This cover joins a ball screw axis to its motor and takes the screw's thrust, 1,100 N either way. Zero is the profile's end face, centre line and underside; plus is towards the motor.

- Profile: M4 threads at y ±44.5, z 48 and ±32.5, z 8; 4 mm dowels at ±40.5, z 8, 5 proud. Inside, it is open 66.8 wide at the top.
- Bearing 22 × 11 from +1.5, axis z 40.5. Its retainer's 36 mm flange starts at +13.8, with four M3 on a 29 circle at 45°.
- Motor face +21.5: spigot 42 f7 × 2.5, four M4 on a 48 circle, upright and level.
- Strip, 78 wide, underside z 51.7, ends at −0.5, under a 66 × 6.5 × 1.52 plate and two M4 set screws 56 apart.
- Carriage stops at −7.5, on buffers at ±19, z 36: 7.8 diameter, 6 deep, 8.6 bead behind a 3 mm ring.

Room 115 × 80. 1,500 a year.

The bearing's seat reaches up to z 51.5, only 0.2 mm below the strip, so the strip can't be clamped above it. I move the clamp inwards instead. A pilot 66 mm wide enters the profile by 7.5 mm. Its top is the strip's lower jaw, a ledge above holds the set screws, and its end face is the carriage's stop.

Gravity die casting in A356 suits this shape and number. The die parts partway through the thickness, with 1° of draft each way. Two pockets 12 deep lighten the lower half.

Spigot, bearing seat and dowel holes are cut in one set-up, so motor, screw and profile line up. Inward thrust lands on a 9 mm thick shoulder with an 18 mm bore. Outward thrust goes through the retainer into four M3 threads. The retainer lies in a 37 mm recess that starts at +13.5, so its flange stays 0.3 clear and really clamps the bearing.

The part in build123d (millimetres):

```python
"""Drive cover."""

import math
from build123d import *

WIDTH = 102
HEIGHT = 70
DRIVE_T = 21.5
SCREW_Z = 40.5
PITCH = {3: 0.5, 4: 0.7, 5: 0.8, 6: 1.0}  # ISO 261 coarse threads
LEAD_IN = 0.3
DRAFT = 1
CORE_DRAFT = 3
CORE_R = 1.5
SIDES = (-1, 1)
OPENING_Y = 33.4
COVER_SCREWS = [(s * y, z) for y, z in ((44.5, 48), (32.5, 8)) for s in SIDES]
DOWELS = [(s * 40.5, 8) for s in SIDES]
DOWEL_SLIP = 4.02
STRIP_Z = 51.7
JAW_L, JAW_Z = 7.5, 54.3  # depth and roof of the slot that takes the strip's end
SET_SCREW_Y = 28
FIXED_OD = 22
FIXED_W = 11
FIXED_X = 1.5
RETAINER_LIP = 1.3
RETAINER_BORE = 18
RETAINER_X = FIXED_X + FIXED_W + RETAINER_LIP
RECESS_X = RETAINER_X - 0.3  # the flange stays clear of the cover, so the lip clamps the bearing at any tolerance
RETAINER_PCD = 29
RETAINER_THREAD = 7
STOCK = 1.1  # machining stock on the castings
CBORE_D = 8.2
CLEAR_D = 4.5
END_TOP = 59
DRIVE_BOTTOM, DRIVE_R, DRIVE_PARTING, DRIVE_EDGE = 2, 2, 13, 0.7
DRIVE_SEAT = 16
LEAN_Z, LEAN_R = 58, 6
DRIVE_FACETS = [
    ((-STOCK, 0, LEAN_Z), (-STOCK, 10, LEAN_Z), (2.7, 0, HEIGHT)),  # the inner face leans back
    ((-STOCK, 50.8, 44), (11.5, 51, HEIGHT), (2.7, 48.7, HEIGHT)),  # cheek
    ((14, 51, 2.5), (DRIVE_T, 51, 9.5), (DRIVE_T, 39, 2)),  # lower corner
]
DRIVE_POCKETS = [(s * 16.5, 16, 23, 20, 12) for s in SIDES]
LEDGE_ROOT_Y, LEDGE_TIP_Y, LEDGE_BLEND, EDGE_R = 44.5, 42, 1.5, 0.8
PILOT_Y, PILOT_Z, PILOT_R = OPENING_Y - 0.4, 29, 3  # enters the profile; it is the strip's lower jaw and the hard stop
SPIGOT_D, SPIGOT_H, RECESS_D = 41.96, 2.5, 37  # motor face: 42 f7 spigot
MOTOR_PCD, MOTOR_THREAD = 48, 8  # four M4 threads for the motor kit
BUFFERS = [(s * 19, 36) for s in SIDES]
BUFFER_HOLE = 7.8
BUFFER_IN = 6
BUFFER_RING = 3
BUFFER_ROOM = 8.8


def rounded(corners, plane=Plane.XY):
    """A face through corners (u, v) or (u, v, radius)."""
    with BuildSketch(plane) as outline:
        with BuildLine():
            Polyline(*[c[:2] for c in corners], close=True)
        make_face()
        for u, v, *radius in corners:
            if radius:
                fillet(outline.vertices().sort_by_distance((u, v, 0))[0], radius[0])
    return outline.sketch


def both_sides(half):
    """The whole outline from its half at u > 0."""
    return half + [(-u, *rest) for u, *rest in reversed(half)]


def across(x, y=0, z=0):
    """The plane square to the stroke, with y to the right and z up."""
    return Plane((x, y, z), x_dir=(0, 1, 0), z_dir=(1, 0, 0))


def facing(way, spot):
    """The place at spot whose z axis points along way."""
    return Plane(spot, z_dir=way).location


def on_circle(diameter, start):
    """Four places (y, z) round the screw's axis."""
    angles = [math.radians(start + 90 * k) for k in range(4)]
    return [(diameter / 2 * math.cos(a), SCREW_Z + diameter / 2 * math.sin(a)) for a in angles]


def turned(outline):
    """The solid of revolution about z of an outline (r, z)."""
    with BuildPart() as body:
        revolve(rounded(outline, Plane.XZ), Axis.Z)
    return body.part


def drafted(sketch, length, way, angle):
    """The sketch drawn out along way, its sides leaning in by the angle."""
    with BuildPart() as body:
        extrude(sketch, length, dir=way)
        sides = body.faces().filter_by(lambda face: abs(face.normal_at().dot(Vector(way))) < 0.5)
        draft(sides, Plane(sketch.face().center(), z_dir=way), angle)
    return body.part


def hole(*steps, chamfer=LEAD_IN, point=False):
    """A hole down from z = 0 in steps (diameter, depth), with a chamfered mouth and perhaps a drill's point."""
    r = steps[0][0] / 2
    outline, top = [(0, 0), (r + chamfer, 0)] if chamfer else [(0, 0)], -chamfer
    for d, depth in steps:
        outline += [(d / 2, top), (d / 2, -depth)]
        top = -depth
    return turned(outline + [(0, top - point * 0.3 * steps[-1][0])])


def core_depth(d, depth):
    """How deep a blind thread is drilled."""
    return depth + 3 * PITCH[d]


def tapped(d, depth, drilled=None):
    """A blind metric thread with its core hole."""
    return hole((d, depth), (d - PITCH[d], drilled or core_depth(d, depth)), point=True)


def drill(shape, way, spots):
    """Cuts the hole into the face that looks along way, at every spot."""
    with Locations(*[facing(way, spot) for spot in spots]):
        add(shape, mode=Mode.SUBTRACT)


def cut_facets(facets, inside):
    """Cuts each plane, given by three points, and its mirror image off the piece; inside is a point that stays."""
    for points in facets:
        for side in SIDES if points[0][1] else (1,):
            a, b, c = (Vector(x, side * y, z) for x, y, z in points)
            normal = (b - a).cross(c - a)
            split(bisect_by=Plane(a, z_dir=normal * math.copysign(1, normal.dot(a - Vector(inside)))), keep=Keep.BOTTOM)


def creases(part, chosen):
    """The edges of a part at which its faces meet at over 12 degrees, and whose middles are chosen."""
    found = []
    for edge in part.edges().filter_by(lambda e: chosen(e @ 0.5)):
        normals = [face.normal_at(edge @ 0.5) for face in part.faces() if edge in face.edges()]
        if normals[0].get_angle(normals[-1]) > 12:
            found.append(edge)
    return found


def core_pockets(pockets, x, way):
    """Cores the pockets out of the raw face at x, which looks along way."""
    for y, z, width, height, depth in pockets:
        outline = rounded(both_sides([(width / 2, -height / 2, 4), (width / 2, height / 2, 4)]), across(x, y, z))
        core = drafted(outline, depth + STOCK, (-way, 0, 0), CORE_DRAFT)
        add(core.fillet(CORE_R, core.faces().sort_by(Axis((0, 0, 0), (way, 0, 0)))[0].edges()), mode=Mode.SUBTRACT)


def cored_bore(d, depth):
    """A drafted core that leaves stock in a bore of that diameter."""
    return turned([(0, 0), (d / 2 - STOCK, 0), (d / 2 - STOCK - depth * math.tan(math.radians(CORE_DRAFT)), -depth, CORE_R), (0, -depth)])


def buffer_hole():
    return hole((BUFFER_HOLE, BUFFER_RING), (BUFFER_ROOM, BUFFER_IN), chamfer=0.5)


def pilot_outline(grow=0, top=JAW_Z):
    return both_sides([(PILOT_Y + grow, PILOT_Z - grow, PILOT_R + grow), (PILOT_Y + grow, top)])


def drive_cover_casting():
    """As it leaves the die. x = 0 is the inner face."""
    front, tip = DRIVE_T + STOCK, DRIVE_T + SPIGOT_H + STOCK
    outline = rounded(both_sides([(WIDTH / 2, DRIVE_BOTTOM, DRIVE_R), (WIDTH / 2, HEIGHT, DRIVE_R)]), across(DRIVE_PARTING))
    with BuildPart() as ledge:
        root = both_sides([(LEDGE_ROOT_Y, JAW_Z - STOCK), (LEDGE_ROOT_Y, END_TOP)])
        nose = both_sides([(LEDGE_TIP_Y, JAW_Z - STOCK / 2), (LEDGE_TIP_Y, END_TOP - 0.2)])
        loft([rounded(root, across(0)), rounded(nose, across(-JAW_L))])
        fillet(ledge.edges().filter_by(lambda e: e.center().X < -1 and e.center().Z > JAW_Z), EDGE_R)
    with BuildPart() as casting:
        add(drafted(outline, DRIVE_PARTING + STOCK, (-1, 0, 0), DRAFT))
        add(drafted(outline, front - DRIVE_PARTING, (1, 0, 0), DRAFT))
        chamfer(casting.faces().sort_by(Axis.X)[-1].edges(), DRIVE_EDGE + STOCK)
        cut_facets(DRIVE_FACETS, (DRIVE_T / 2, 0, SCREW_Z))
        fillet(casting.edges().filter_by(Axis.Y).sort_by_distance((-STOCK, 0, LEAN_Z))[0], LEAN_R)
        fillet(creases(casting.part, lambda at: at.X < DRIVE_PARTING - 1 and at.Z > END_TOP + 1), EDGE_R)
        add(ledge.part)
        fillet(creases(casting.part, lambda at: -STOCK - 0.1 < at.X < 0 and at.Z > JAW_Z and abs(at.Y) < LEDGE_ROOT_Y), LEDGE_BLEND)
        add(drafted(rounded(pilot_outline(STOCK + 0.2, JAW_Z + 1), across(0)), JAW_L + STOCK, (-1, 0, 0), 2 * DRAFT))
        with Locations(across(front, 0, SCREW_Z).location):
            Cone(SPIGOT_D / 2 + STOCK, SPIGOT_D / 2 + STOCK - 0.2, SPIGOT_H, align=(Align.CENTER, Align.CENTER, Align.MIN))
        fillet(creases(casting.part, lambda at: abs(at.X - front) < 0.01 and math.hypot(at.Y, at.Z - SCREW_Z) < SPIGOT_D / 2 + 2 * STOCK), CORE_R)
        core_pockets(DRIVE_POCKETS, -STOCK, -1)
        drill(cored_bore(RECESS_D, tip - RECESS_X - STOCK), (1, 0, 0), [(tip, 0, SCREW_Z)])
        drill(cored_bore(FIXED_OD, RECESS_X - FIXED_X), (1, 0, 0), [(RECESS_X + STOCK, 0, SCREW_Z)])
        drill(cored_bore(RETAINER_BORE, JAW_L + STOCK), (-1, 0, 0), [(-JAW_L - STOCK, 0, SCREW_Z)])
    return casting.part


tip = DRIVE_T + SPIGOT_H
with BuildPart() as cover:
    add(drive_cover_casting())
    # Stop face on the pilot; inner face, round the pilot and under the ledge, and the slot for the strip
    split(bisect_by=across(-JAW_L), keep=Keep.TOP)
    with BuildSketch(Plane.YZ):
        Rectangle(2 * WIDTH, JAW_Z, align=(Align.CENTER, Align.MIN))
        add(rounded(pilot_outline(top=STRIP_Z)), mode=Mode.SUBTRACT)
    extrude(amount=-2 * JAW_L, mode=Mode.SUBTRACT)
    drill(hole((4, END_TOP - JAW_Z + 1), chamfer=0), (0, 0, 1), [(-JAW_L / 2, s * SET_SCREW_Y, END_TOP + 0.5) for s in SIDES])
    # Motor face with its spigot
    face = [(0, tip), (SPIGOT_D / 2 - 0.5, tip), (SPIGOT_D / 2, tip - 0.5), (SPIGOT_D / 2, DRIVE_T), (WIDTH, DRIVE_T), (WIDTH, 2 * tip), (0, 2 * tip)]
    with Locations(across(0, 0, SCREW_Z).location):
        add(turned(face), mode=Mode.SUBTRACT)
    drill(tapped(4, MOTOR_THREAD), (1, 0, 0), [(DRIVE_T, y, z) for y, z in on_circle(MOTOR_PCD, 0)])
    drill(hole((CBORE_D, DRIVE_T - DRIVE_SEAT), (CLEAR_D, DRIVE_T), chamfer=0), (1, 0, 0), [(DRIVE_T, y, z) for y, z in COVER_SCREWS])
    # Seat of the fixed bearing and its retainer, dowel and buffer holes
    drill(hole((RECESS_D, tip - RECESS_X)), (1, 0, 0), [(tip, 0, SCREW_Z)])
    drill(hole((FIXED_OD, RECESS_X - FIXED_X), (RETAINER_BORE, RECESS_X + JAW_L), chamfer=0.5), (1, 0, 0), [(RECESS_X, 0, SCREW_Z)])
    drill(tapped(3, RETAINER_THREAD), (1, 0, 0), [(RECESS_X, y, z) for y, z in on_circle(RETAINER_PCD, 45)])
    drill(hole((DOWEL_SLIP, DRIVE_T)), (-1, 0, 0), [(0, y, z) for y, z in DOWELS])
    drill(buffer_hole(), (-1, 0, 0), [(-JAW_L, y, z) for y, z in BUFFERS])

result = cover.part
```
